- Iron of a 24 V brake magnet that pulls an armature back against six springs; it also holds the brake together.
- Datum: pole face, z rearward; angles round the shaft.
- Coil, potted: 25.1 to 37.9 mm across, 14.5 long; two leads leave rearward at radius 17.3, 345°.
- Springs: 4 mm across, 16.7 long when fitted, 34 N each, at radius 22, every 60° from 0°. The armature then stands 0.2 mm off.
- Three spacers, fixed by M2.5 screws reaching 3.7 mm past the pole face, at radius 22, 45°/165°/285°.
- Motor housing behind: bore 50; M2.5 threads at radius 22, 15°/135°/255°.
- Passing through: 12 mm shaft; post 9 × 3 (3 radially, inner corners rounded to 1.35) at radius 21.9, 210°; 3.2 mm probe at 315°.
- Length up to 19.5 mm, which keeps the front of the brake 0.5 mm off the winding's resin; 6,000 a year.

The body is a magnetic circuit first, so it is mild steel, turned from bar, milled from both faces and zinc plated. A groove from 25 to 38 mm across and 15 mm deep takes the coil. The 19 mm length leaves 4 mm of iron behind it. There the flux crosses 2π × 12.5 × 4 = 314 mm², close to the inner pole's 358 mm².

Springs, screws, post and probe go into the outer pole, which is nearly 6 mm wide. The spring pockets are 4.3 mm across and 16.5 mm deep, the springs' fitted length less the gap, and keep about 0.8 mm of wall on each side. Tapped holes for the spacers and clear holes for the housing screws stand between them.

A 12 mm wide channel, open to the rim, lets the post pass and leaves 1 mm to the coil groove. The outside is 49.85 mm, to slide into the housing, and the 13 mm bore clears the shaft.

CAD program (CadQuery, mm):

```python
"""Magnet body."""

import math
import cadquery as cq

EDGE = 0.3  # small chamfer
CLEAR_M25 = 2.9
SLOTS = 12
COIL_ANGLES = [(180 + 360 / SLOTS * k) % 360 for k in range(SLOTS)]
PHASE_SPOT = (21.9, COIL_ANGLES[1])  # from the axis, degrees
THERMISTOR_SPOT = (21.9, 315)
PROBE_HOLE = 4
BRAKE_D = 50
BRAKE_PLAY = 0.15
BRAKE_BORE = 13
BRAKE_L = 19
BRAKE_GROOVE = (25, 38, 15)  # for the coil: inside, outside, deep
BRAKE_R = 22  # screws, spacers and springs stand in the outer pole
BRAKE_SCREW_ANGLES = (15, 135, 255)
SPACER_ANGLES = (45, 165, 285)
CHANNEL = (12, 20, 3)  # for the phase post: wide, floor, corner
COIL_OUTLET = (17.3, 345)  # from the axis, degrees
COIL_OUTLET_D = 3
SPRINGS = 6
SPRING_POCKET = (4.3, 16.5)


def polar(r, angle):
    return r * math.cos(math.radians(angle)), r * math.sin(math.radians(angle))


BRAKE_HOLES = [polar(BRAKE_R, a) for a in BRAKE_SCREW_ANGLES]
SPACER_HOLES = [polar(BRAKE_R, a) for a in SPACER_ANGLES]
SPRING_HOLES = [polar(BRAKE_R, 360 / SPRINGS * k) for k in range(SPRINGS)]


def tapped_hole(d, depth, drill, drilled):
    """A blind tapped hole that runs from z = 0 toward +z."""
    return (
        cq.Workplane("XZ")
        .polyline([
            (0, 0), (d / 2, 0), (d / 2, depth), (drill / 2, depth),
            (drill / 2, drilled), (0, drilled + 0.3 * drill),
        ])
        .close()
        .revolve(360, (0, 0, 0), (0, 1, 0))
    )


SPACER_HOLE = (2.5, 6.2, 2.05, 7.2)


def channel():
    """The phase post passes the brake in it."""
    wide, floor, corner = CHANNEL
    return (
        cq.Workplane("XY")
        .box(wide, wide, BRAKE_L, centered=(False, True, False))
        .edges("|Z")
        .fillet(corner)
        .translate((floor, 0, 0))
        .rotate((0, 0, 0), (0, 0, 1), PHASE_SPOT[1])
    )


def holes(points, d, depth):
    """Round holes that run from z = 0 toward +z."""
    return cq.Workplane("XY").pushPoints(points).circle(d / 2).extrude(depth)


inside, outside, deep = BRAKE_GROOVE
body = (
    cq.Workplane("XY")
    .circle((BRAKE_D - BRAKE_PLAY) / 2)
    .circle(BRAKE_BORE / 2)
    .extrude(BRAKE_L)
    .edges("%CIRCLE")
    .chamfer(EDGE)
    .cut(cq.Workplane("XY").circle(outside / 2).circle(inside / 2).extrude(deep))
    .cut(channel())
    .cut(holes([polar(*THERMISTOR_SPOT)], PROBE_HOLE, BRAKE_L))
    .cut(holes([polar(*COIL_OUTLET)], COIL_OUTLET_D, BRAKE_L))
    .cut(holes(BRAKE_HOLES, CLEAR_M25, BRAKE_L))
    .cut(holes(SPRING_HOLES, *SPRING_POCKET))
)
for x, y in SPACER_HOLES:
    body = body.cut(tapped_hole(*SPACER_HOLE).translate((x, y, 0)))

result = body
```
